A coloured drum turns 90° under a clear dome to show how a valve stands, and this fixed piece between them must hide all of it but two opposite quarters; we need 3,000 a year. From the flat face that it stands on, drum and dome are parts of spheres centred 6.5 mm below: the drum's outside has a radius of 27.8 mm and the dome's inside 30 mm, and a pip on the drum's axis reaches 21.7 mm up and must be kept from rising more than about half a millimetre. Two keys on the face, 3.7 mm wide and 1.5 mm high, lie opposite each other 27.8 mm from the axis and are there to stop it turning.

There are only 2.2 mm between drum and dome. A shell 1.2 mm thick with an outer radius of 29.8 mm leaves 0.8 mm to the moving drum and 0.2 mm to the dome, which holds it down. It is moulded in black ABS, so the colours in the windows stand out.

Two opposite quarters are cut away above a ring 4 mm high. The ring ties the two masks together at the foot, and a bridge 5 mm wide joins them at the top. That bridge lies over the drum's pip with 0.4 mm of play.

Two notches, 4 mm wide and 1.8 mm high, fit over the keys. On the window sides the foot is cut flat at 28.4 mm from the axis, so what is left of the moulding gate cannot touch the dome.

The model, in CadQuery:

```python
"""Shade. The fixed mask under the dome, with two windows."""

from math import cos, radians, sin
import cadquery as cq

DOME_R = 32
DOME_DROP = 6.5
DOME_RIM = 4
SHADE_R = 29.8
SHADE_WALL = 1.2
SHADE_FLAT = 28.4
KEY_W = 4
KEY_H = 1.8
UP = (True, True, False)


def polar(r, angle):
    return r * cos(radians(angle)), r * sin(radians(angle))


def ball(r):
    """A sphere about the dome's centre."""
    return cq.Workplane("XY").sphere(r).translate((0, 0, -DOME_DROP))


def quadrants(start, z, hub):
    """Two opposite quarters above z, outside the hub, narrowing downwards."""
    top = cq.Plane(origin=(0, 0, DOME_R - DOME_DROP), xDir=(1, 0, 0), normal=(0, 0, -1))
    quarter = (
        cq.Workplane(top)
        .polyline([polar(hub, start), polar(2 * DOME_R, start), polar(2 * DOME_R, start + 90), polar(hub, start + 90)])
        .close()
        .extrude(DOME_R - DOME_DROP - z, taper=1)
    )
    return quarter.union(quarter.rotate((0, 0, 0), (0, 0, 1), 180))


result = (
    cq.Workplane("XY")
    .box(2 * DOME_R, 2 * SHADE_FLAT, DOME_R, centered=UP)  # flats keep the gate clear of the dome
    .intersect(ball(SHADE_R))
    .cut(ball(SHADE_R - SHADE_WALL))
    .cut(quadrants(45, DOME_RIM, 3.5))
    .cut(cq.Workplane("XY").box(2 * DOME_R, KEY_W, KEY_H, centered=UP))
)
```
